This is one blade of a two-blade drone rotor that turns anticlockwise seen from above. It swings on a 6 mm shoulder screw, 36 mm from the rotor axis, so that it can fold by hand. The screw runs in a bronze bush, 12 mm outside and 6 mm long, which the blade carries. Hub and cover plate stand 8 mm apart there, with a 1 mm sliding washer on each side of the blade. A hub boss of 34 mm diameter stands between the two blades. The rotor must give about 55 N at 3,500 rpm and 95 N at 4,600 rpm, its highest speed. The next rotor's axis is 884 mm away, and its disc is the same size. Blades meet dust, damp and spray, and 800 of this hand are needed a year.

Twist, taper and an eye in one piece, 800 times a year, call for an injection mould. Glass-filled nylon gives the stiffness and takes the knocks of farm use.

The tip lies 294 mm from the pivot, for a 660 mm rotor. The chord is widest, 67 mm or 64 mm in plan, at 91 mm out. The blade angle falls from 19° to 7°, which holds about 240 mm of pitch over most of the span. Thickness tapers from 6 mm at the root to 1.4 mm, and the edges keep about 1 mm so that the mould fills.

At 4,600 rpm about 60 g at 148 mm radius pulls with 2.06 kN. On the 12 x 6 mm bush that is 29 MPa. The root is 34 mm wide, which leaves 22 x 6 mm beside the eye, or 16 MPa on average and an estimated 50 MPa at its edge; a spin test must confirm it. The rounded root passes the hub boss with about 1.5 mm to spare as it folds.

The part in build123d (millimetres):

```python
"""Blade CCW."""

import functools
import math
from build123d import *

PRESS = 0.04
ROOT_T, ROOT_R = 6, 17
EYE_D = 12
CAMBER = 0.035
BLADE = [  # from the pivot, leading edge, trailing edge, pitch, thickness, edge land, rise; 26 x 9.5 inch
    (9, ROOT_R, -ROOT_R, 0, ROOT_T, ROOT_T, 0), (18, 17.2, -17.2, 2, 5.6, 4.8, 0), (30, 19, -19, 10, 4.8, 3, 0),
    (45, 24, -25, 18, 4.4, 1.5, 0), (65, 30, -32, 19, 4.3, 1.1, 0.2), (91, 31, -33, 16.5, 4.2, 1, 0.6),
    (124, 29, -31, 13.5, 3.9, 1, 1.2), (164, 26, -28, 11, 3.5, 1, 2.2), (204, 22, -24, 9, 3.1, 1, 3.4),
    (242, 18, -20, 8, 2.6, 1, 4.8), (270, 14, -16.5, 7, 2.2, 1, 6), (286, 9, -12.5, 7, 1.8, 1, 6.7), (294, 3, -8, 7, 1.4, 1, 7)]
UP = (Align.CENTER, Align.CENTER, Align.MIN)


def outline(corners, plane=Plane.XY):
    """A flat face through corners (x, y), or (x, y, radius) where one is rounded."""
    points, edges, ends = [Vector(c[0], c[1]) for c in corners], [], []
    for k, corner in enumerate(corners):
        here = points[k]
        back, on = (points[k - 1] - here).normalized(), (points[(k + 1) % len(points)] - here).normalized()
        half = math.radians(back.get_angle(on)) / 2
        radius = corner[2] if len(corner) > 2 else 0
        reach = radius / math.tan(half)
        ends.append((here + back * reach, here + (back + on).normalized() * (radius / math.sin(half) - radius) if radius else None, here + on * reach))
    for (start, middle, end), following in zip(ends, ends[1:] + ends[:1]):
        if middle is not None:
            edges.append(Edge.make_three_point_arc(start, middle, end))
        if (following[0] - end).length > 1e-6:
            edges.append(Edge.make_line(end, following[0]))
    return plane * Face(Wire(edges))


def rod(at, way, d, length, mode=Mode.ADD):
    with Locations(Plane(at, z_dir=way)):
        Cylinder(d / 2, length, align=UP, mode=mode)


def hole(at, way, d, depth):
    rod(at, way, d, depth, Mode.SUBTRACT)


def blade_line(row, face, hand):
    """Points across the blade from leading to trailing edge; face is 1 on top, -1 below and 0 on the camber line."""
    x, lead, trail, pitch, thick, land, rise = row
    points = []
    for u in (0, 0.04, 0.12, 0.25, 0.4, 0.55, 0.7, 0.85, 1):
        y, airfoil = lead + (trail - lead) * u, 1 - land / thick
        camber = CAMBER * (lead - trail) * airfoil * (4 * u * (1 - u) - 0.6)
        full = land + (thick - land) * 2.6 * math.sqrt(u) * (1 - u)
        points.append(Vector(x, hand * y, rise + y * math.tan(math.radians(pitch)) + camber + face * full / 2))
    return points


def blade_section(row, hand):
    top, bottom = blade_line(row, 1, hand), blade_line(row, -1, hand)[::-1]
    steps = list(range(len(top)))
    return Face(Wire([Edge.make_spline(top, parameters=steps), Edge.make_line(top[-1], bottom[0]), Edge.make_spline(bottom, parameters=steps), Edge.make_line(bottom[-1], top[0])]))


@functools.cache
def blade(hand):
    """The origin is its pivot. hand 1 turns anticlockwise, seen from above."""
    shank = BLADE[0][0]
    with BuildPart() as piece:
        loft([blade_section(row, hand) for row in BLADE])
        extrude(outline([(shank, ROOT_R), (-ROOT_R, ROOT_R, ROOT_R - 1.2), (-ROOT_R, -ROOT_R, ROOT_R - 1.2), (shank, -ROOT_R)]), ROOT_T / 2, both=True)
        hole((0, 0, -ROOT_T), (0, 0, 1), EYE_D - PRESS, 2 * ROOT_T)
    return piece.part


result = blade(1)
```
